One long side of an oval garden pool is closed by this length of wall, which holds back water standing 1.2 m above the ground behind a thin vinyl liner. From a first support it follows a 2,275 mm radius for 1,429 mm, then passes three flat-faced steel posts, 57 mm wide and 1,143 mm apart, against which it may turn. At both ends it laps the next length by 40 mm, centred 46 mm beyond a support, where M6 bolts clamp the lap between two flat bars 22 mm wide; its lower edge stands in a 4.6 mm slot, the liner folds over its rim 1,321 mm higher, which must be smooth and of one thickness, one person must be able to lift it (25 kg), and 6,000 are needed a year.

The water is best carried as pure tension, so I use pre-painted galvanised steel sheet, 0.61 mm thick, pierced and cut flat. The pull at the bottom is 0.0118 × 2,275 = 27 N/mm, or 44 MPa. Between posts I let the sheet bow to the same 2,275 mm radius, 66 mm deep, so that the pull is equal in every bay. It needs only a 13.7° crease at each post corner it turns on, four in all. Along the bays it springs to its curve at 210,000 × 0.61 / 4,550 = 28 MPa.

Each end has 25 holes of 6.6 mm, 27 mm apart at the bottom and 73 mm at the top, as the pressure falls. The lapping end is notched 25 mm deep at the rim. A strip 24 mm high, slit free below, runs on in line and stops 0.5 mm short of the next length, so the rim stays single. The piece is 3.78 m long and weighs 23.9 kg.

CAD program (CadQuery, mm):

```python
"""Side wall. A length of wall. Its end laps the start of the next on the water side.

The origin is the foot of the wall's starting edge, 26 mm beyond the first support; x sets out along the wall, y points to the water, z up.
"""

import cadquery as cq
from math import asin, cos, degrees, radians

END_R = 2275
END_BAYS = 5
POST_PITCH = 1143
BAY_TURN = 180 / END_BAYS
BOW_FLAT, BOW_FILLET, BOW_LINK = 23, 25, 2
BOW_TURN = degrees(asin((POST_PITCH / 2 - BOW_FLAT - BOW_LINK) / (END_R + BOW_FILLET)))
WALL_H = 1321
WALL_T = 0.61
SEAM_AT = 46
SEAM_LAP = 40
SEAM_HOLE = 6.6
EASE_TURN, LAP_NOTCH = 3.2, 25  # a length's end eases over the next one, and is notched to keep the top edge single
RIM_SLIT, RIM_GAP = 1, 0.5  # the rim is slit free of that easing, and runs on in line to butt against the next length
SEAM_BOLTS, SEAM_FIRST, SEAM_PITCH, SEAM_GROWTH = 25, 40, 27, 2  # closest at the bottom, where the water pulls hardest


def arc(radius, turn):
    return radius * radians(abs(turn)), turn


def round_run(length):
    return length, degrees(length / END_R)


def end_of(course):
    """Where a course ends, seen from its start."""
    at = cq.Location()
    for length, turn in course:
        if turn:
            radius = length / radians(turn)
            at = (
                at
                * cq.Location((0, radius, 0))
                * cq.Location((0, 0, 0), (0, 0, 1), turn)
                * cq.Location((0, -radius, 0))
            )
        else:
            at = at * cq.Location((length, 0, 0))
    return at


ROUND_BAY = [arc(END_R, BAY_TURN)]
HALF_BOW = [arc(END_R, BOW_TURN), (BOW_LINK / cos(radians(BOW_TURN)), 0), arc(BOW_FILLET, -BOW_TURN), (BOW_FLAT, 0)]
SIDE_BAY = [*HALF_BOW[:0:-1], arc(END_R, 2 * BOW_TURN), *HALF_BOW[1:]]
LAP_START = round_run(SEAM_AT - SEAM_LAP / 2)
EASE_L = (LAP_START[0] - 3) / 2
WALL_END = [(1, 0), (EASE_L, EASE_TURN), (1, 0), (EASE_L, LAP_START[1] - EASE_TURN), (1, 0), round_run(SEAM_LAP)]
RIM_END = [(1, 0), round_run(LAP_START[0] - RIM_GAP - 1)]
SIDE_WALL = [round_run(ROUND_BAY[0][0] - LAP_START[0]), *SIDE_BAY[:-1], (2 * BOW_FLAT, 0), *SIDE_BAY[1:], *WALL_END]
SEAM_Z = [SEAM_FIRST + k * SEAM_PITCH + SEAM_GROWTH * k * (k - 1) / 2 for k in range(SEAM_BOLTS)]


def beside(course, y):
    """The point beside a course's end, y to its left."""
    return (end_of(course) * cq.Location((0, y, 0))).toTuple()[0][:2]


def sheet(low, course):
    """The wall's sheet along a course, from a height up to the rim."""
    right, left = -WALL_T / 2, WALL_T / 2
    plan = cq.Workplane("XY", origin=(0, 0, low)).moveTo(*beside([], right))
    # out along the right face
    for k, (length, turn) in enumerate(course):
        end = beside(course[:k + 1], right)
        if turn:
            plan = plan.threePointArc(beside([*course[:k], (length / 2, turn / 2)], right), end)
        else:
            plan = plan.lineTo(*end)
    plan = plan.lineTo(*beside(course, left))
    # and back along the left
    for k, (length, turn) in reversed(list(enumerate(course))):
        start = beside(course[:k], left)
        if turn:
            plan = plan.threePointArc(beside([*course[:k], (length / 2, turn / 2)], left), start)
        else:
            plan = plan.lineTo(*start)
    return plan.close().extrude(WALL_H - low)


course = SIDE_WALL

across, station = cq.Location((0, 0, 0), (1, 0, 0), 90), end_of(course[:-len(WALL_END)])
seams = [end_of([round_run(SEAM_LAP / 2)]), end_of([*course, round_run(-SEAM_LAP / 2)])]

wall = sheet(0, course)
for seam in seams:
    bolts = (
        cq.Workplane(cq.Plane(seam * across))
        .pushPoints([(0, z) for z in SEAM_Z])
        .circle(SEAM_HOLE / 2)
        .extrude(5, both=True)
    )
    wall = wall.cut(bolts)

notch = cq.Workplane(cq.Plane(station * cq.Location((0, 0, WALL_H)))).box(
    2 * SEAM_AT, 10, 2 * LAP_NOTCH, centered=(False, True, True)
)
rim = sheet(WALL_H - LAP_NOTCH + RIM_SLIT, RIM_END).val().moved(station)

result = wall.cut(notch).union(cq.Workplane(obj=rim))
```
